- Job: the lower end of a hollow stem that carries a vacuum gripper head under a robot's wrist.
- Datum: centre of the head's top face, z up.
- Head: 36 mm bore, with an O-ring in the chamfer round its edge; flat top, solid beneath within a circle of 86 mm; four M6 threads on a 68 mm circle.
- Stem above: 28 mm outside, 18 mm bore, ending at z = 30. The joint there is permanent.
- A 6 mm hose and a 3 mm lead pass down the middle, sealed by a rubber plug made for a 14 mm bore.
- Load: each swing of the carton bends the stem through a range of 49 N m at z = 30, for the machine's life.
- Indoor use; 200 a year.

Endless bending governs, and the permanent joint is the place to watch. S355 welds well, and every face is round, so the part is turned.

A neck of 28 mm rises to z = 30, where a full butt weld meets the stem. The stem's section there has a modulus of 1,787 mm³, so 49 N m gives a range of 27 MPa, against about 52 allowed for such a weld. A 17.9 mm spigot goes 6 mm up into the stem and backs the weld's root. If the neck ended square against the stem, a weld from outside couldn't be relied on to go through the 5 mm wall, and the 52 MPa holds only if it does. So the neck's end has a 30° bevel, from the outside in to a land 1 mm wide round the spigot. The stem's designer is asked for the same bevel and land on the stem's end, with the bore's edge left sharp; the spigot has its own lead-in. The lands meet at z = 30 and keep the length; the weld melts them into the spigot and fills the groove.

The neck runs into the flange with a 4 mm fillet, which softens the notch. The flange covers the head's solid 86 mm circle and is 10 mm thick, so the four M6 heads sink flush. Below it, a pilot 5 mm long centres the foot in the head and closes the O-ring's chamfer. The 14 mm bore grips the plug.

The part in CadQuery (millimetres):

```python
"""Stem foot."""

import cadquery as cq

CLEAR = {2.5: 2.9, 3: 3.4, 4: 4.5, 5: 5.5, 6: 6.6, 8: 9, 10: 11}
SUNK_HEAD = 2.24  # ISO 10642, in diameters
SLIP, SOCKET_SLIP = 0.04, 0.1  # a pilot, and a spigot, is so much under its bore
LEAD_IN = 0.5
STEM_D = 28
STEM_BORE = 18
STEM_FLANGE_T = 10
STEM_FOOT_D = 86
STEM_FOOT_CIRCLE = 68
STEM_PILOT = 36
STEM_FILLET = 4
STEM_NECK = 30
STEM_NECK_BORE = 14
STEM_BACKING = 6
STEM_LAND, STEM_BEVEL = 1, 2.34  # the weld's groove: the land round the spigot, and how deep the 30 degree bevel is at the outside


def stem_foot_section():
    """The half section, as points of (radius, z)."""
    bore, backing = STEM_NECK_BORE / 2, (STEM_BORE - SOCKET_SLIP) / 2
    pilot = (STEM_PILOT - SLIP) / 2
    return [
        (bore, -5),
        (pilot, -5),
        (pilot, 0),
        (STEM_FOOT_D / 2, 0),
        (STEM_FOOT_D / 2, STEM_FLANGE_T),
        (STEM_D / 2, STEM_FLANGE_T),
        (STEM_D / 2, STEM_NECK - STEM_BEVEL),
        (backing + STEM_LAND, STEM_NECK),
        (backing, STEM_NECK),
        (backing, STEM_NECK + STEM_BACKING),
        (bore, STEM_NECK + STEM_BACKING),
    ]


def circles(diameter):
    """A test for the round edges of a diameter."""
    return lambda edge: edge.geomType() == "CIRCLE" and abs(edge.radius() - diameter / 2) < 0.01


def make_stem_foot():
    body = cq.Workplane("XZ").polyline(stem_foot_section()).close().revolve(360, (0, 0), (0, 1))

    # the stem's root, the flange's rim, and the lead-ins at both ends
    body = body.edges().filter(circles(STEM_D)).edges("<Z").fillet(STEM_FILLET)
    body = body.edges().filter(circles(STEM_FOOT_D)).edges(">Z").chamfer(1)
    body = body.edges().filter(circles(STEM_FOOT_D)).edges("<Z").chamfer(LEAD_IN)
    body = body.faces("<Z").edges().chamfer(LEAD_IN)
    body = body.faces(">Z").edges().chamfer(LEAD_IN)

    # countersunk screws down through the flange
    return (
        body.copyWorkplane(cq.Workplane("XY", origin=(0, 0, STEM_FLANGE_T)))
        .polarArray(STEM_FOOT_CIRCLE / 2, 45, 360, 4)
        .cskHole(CLEAR[6], SUNK_HEAD * 6, 90)
    )


result = make_stem_foot()
```
